Five countersunk screws sit flush in the floor of a round recess in a mower's wheel, and a cover must hide them, yet come off by hand whenever the wheel is changed. The recess is 50.3 mm across and 2.1 mm deep to the surrounding boss; between the screws, on the same 40 mm circle, its 2.7 mm thick floor has five 2.3 mm holes, each with a free pocket behind it, 3.6 mm wide and 3 mm deep. In the middle a fixed screw head of 17.5 mm diameter must pass through and never touch the turning cover. Expect mud, knocks and hosing; 10,000 a year.

The cover carries no load but is pulled off and pushed back many times, which suits a soft TPE moulding. It is a flat ring, 49 mm across and 2.1 mm thick, so it lies flush with the boss and offers nothing for a stone to catch. Its bore is 28.2 mm at the back, more than 5 mm clear of the fixed screw head all round.

A plain ring would give a finger nothing to lift it by: its back lies flat on the floor, and the gap round its rim is under 1 mm. So the back has a fingernail notch at the edge of the bore, in line with one peg: 12 mm wide, 3 mm deep from the bore and 1 mm high, which leaves 1.1 mm of TPE above it. The cover peels off from that peg onward, and the notch opens only toward the middle, away from stones.

Five pegs of 2.2 mm go through the holes between the screws. Each has a barb of 2.9 mm, which squeezes through the 2.3 mm hole and opens behind the floor. The pegs end 2.8 mm behind it, inside the 3 mm pocket. The same softness lets the barbs strip out of the mould's core without slides.

CAD program (CadQuery, mm):

```python
"""Hub cap. It hides a rear wheel's screws; its five pegs go through the disc between them, and their barbs catch behind it."""

import cadquery as cq

RING_D = 50
RING_BORE = 29
RING_SEAT = 3.7
RING_SCREWS = 5
RING_SCREW_R = 20
RING_PILOT = 2.3
DISC_BACK = 6.4


def turned(points):
    """The solid of a half section (radius, z) about z."""
    return cq.Workplane("XZ").polyline(points).close().revolve(360, (0, 0, 0), (0, 1, 0))


PEG_TURN = 180 / RING_SCREWS
HUB_CAP_R = RING_D / 2 - 0.5
NOTCH_DEPTH, NOTCH_WIDTH, NOTCH_HEIGHT = 3, 12, 1

peg, barb, back = RING_PILOT / 2 - 0.05, RING_PILOT / 2 + 0.3, RING_SEAT - DISC_BACK

cap = (
    turned([(RING_BORE / 2 - 0.4, 0), (HUB_CAP_R, 0), (HUB_CAP_R - 0.1, 2.1), (RING_BORE / 2 + 0.4, 2.1)])
    .faces(">Z")
    .edges(cq.selectors.RadiusNthSelector(0))
    .fillet(1)
)

pin = turned([(0, 0), (peg, 0), (peg, back), (barb, back - 0.2), (peg - 0.3, back - 2.8), (0, back - 2.8)]).val()
pins = (
    cq.Workplane("XY")
    .polarArray(RING_SCREW_R, PEG_TURN, 360, RING_SCREWS)
    .eachpoint(lambda loc: pin.moved(loc))
)

# a fingernail's notch under the edge of the bore, in line with the first peg
notch = (
    cq.Workplane("XY")
    .box(2 * NOTCH_DEPTH, NOTCH_WIDTH, 2 * NOTCH_HEIGHT)
    .translate((RING_BORE / 2 - 0.4, 0, 0))
    .rotate((0, 0, 0), (0, 0, 1), PEG_TURN)
)

result = cap.union(pins).cut(notch)
```
